- Softens the strap of a head magnifier where it lies against the back of the head.
- Datum: the strap's rivet.
- The strap is 36 mm wide from 23 mm onward and ends at 238 mm in a tip with corners of 17.5 mm radius.
- It is sewn to the strap's inner face, and a border of at least 3 mm should show all round.
- The strap bends to heads of different sizes, and the pad must bend with it.
- Sweat and hair oil must wipe off.
- 100,000 a year.

Against hair and sweat I want a soft face that wipes clean, so I choose vinyl-coated cloth, 1 mm thick. It bends with the strap, and a steel-rule die cuts it in one stroke.

The pad is 28 mm wide, which leaves 4 mm of strap on each side. It starts 27 mm from the rivet, where the strap has reached its full width, and stops at 231 mm, 7 mm short of the tip. That makes it 204 mm long.

Its corners have an 8 mm radius. They keep the border above 3 mm round the strap's curved tip, and let the sewing machine follow the rim without a sharp turn. One seam along the rim holds it.

Sew it with strap and pad laid flat, for the lengths above hold in that state. The border is then narrowest at the corners of the tip: 17.5 - 8 - √(2.5² + 5.5²) = 3.5 mm. The program draws the pad bent as worn, at its full 204 mm. There its middle runs 1.25 mm inside the strap's, so over the half turn its end comes 1.25 × π = 3.9 mm nearer the tip. That leaves only 3.1 mm at the tip and 1.0 mm at its corners, and a pad sewn to a bent strap would miss the 3 mm in the same way. Mark its place on the flat strap, not from the bent model.

CAD program (CadQuery, mm):

```python
"""Strap pad, drawn bent as worn. Its lengths run along its own middle, not the strap's."""

from math import cos, radians, sin
import cadquery as cq

EAR_X = 84
EAR_T = 3
EAR_R = 10.5
STRIP_T = 1.5
LEAD = EAR_R
SIDE_ANGLE = 40
FLAT = 2
STRAP_X, STRAP_R, TUCK_R = EAR_X - EAR_T - STRIP_T, 30, 17  # from the middle of the head to the strap's inner face at its rivet; radius of the strap's side arc, and of the tighter arc toward its tip
PAD_W, PAD_T, PAD_FROM, PAD_TO, PAD_TIP = 28, 1, 27, 231, 8
TAPE_T = 1
LAYERS = STRIP_T + 2 * TAPE_T  # the strap, and the hook and loop tapes that close a second strap over it


def arcs(span, side, end, offset=0):
    """Inside radius and angle of the three arcs that cross span, moved outward by offset. An end arc tighter than the side arc falls short of it."""
    a = radians(SIDE_ANGLE)
    wide = (span / 2 - side * (1 - cos(a)) - FLAT * sin(a)) / cos(a)
    return [(side + offset, SIDE_ANGLE), (wide + offset, 180 - 2 * SIDE_ANGLE), (end + offset, SIDE_ANGLE)]


PAD_ARCS = arcs(2 * STRAP_X - LAYERS, STRAP_R, TUCK_R, -PAD_T)


def strip(bends, thick, width, start, end):
    """A strip on edge from start, in the first arc, to end, past the last one, measured from the rivet. Its inner face leaves the origin along +y and curves toward -x."""
    x, y, a = 0, LEAD, 0
    tail = end - LEAD  # what is left of the length, along the middle of the strip
    runs = []  # centre, inside radius, first and last angle of each arc
    for (radius, angle), flat in zip(bends, (FLAT, FLAT, 0)):
        b = a + radians(angle)
        cx, cy = x - radius * cos(a), y - radius * sin(a)
        runs.append((cx, cy, radius, a, b))
        x = cx + radius * cos(b) - flat * sin(b)
        y = cy + radius * sin(b) + flat * cos(b)
        tail -= (radius + thick / 2) * (b - a) + flat
        a = b
    cx, cy, radius, a, b = runs[0]
    runs[0] = (cx, cy, radius, (start - LEAD) / (radius + thick / 2), b)

    def point(cx, cy, radius, angle):
        return (cx + radius * cos(angle), cy + radius * sin(angle))

    outline = cq.Workplane("XY", origin=(0, 0, -width / 2)).moveTo(x, y - tail)
    # inner face, back to the start
    for cx, cy, r, a, b in reversed(runs):
        outline = outline.lineTo(*point(cx, cy, r, b)).threePointArc(
            point(cx, cy, r, (a + b) / 2), point(cx, cy, r, a)
        )
    # outer face, out to the end
    for cx, cy, r, a, b in runs:
        r += thick
        outline = outline.lineTo(*point(cx, cy, r, a)).threePointArc(
            point(cx, cy, r, (a + b) / 2), point(cx, cy, r, b)
        )
    return outline.lineTo(x - thick, y - tail).close().extrude(width)


def tips(body, thick):
    """The short edges at the corners of a strip's square ends."""
    return body.edges().filter(lambda edge: edge.Length() < 1.5 * thick)


pad = strip(PAD_ARCS, PAD_T, PAD_W, PAD_FROM, PAD_TO)
pad = tips(pad, PAD_T).fillet(PAD_TIP)

result = pad
```
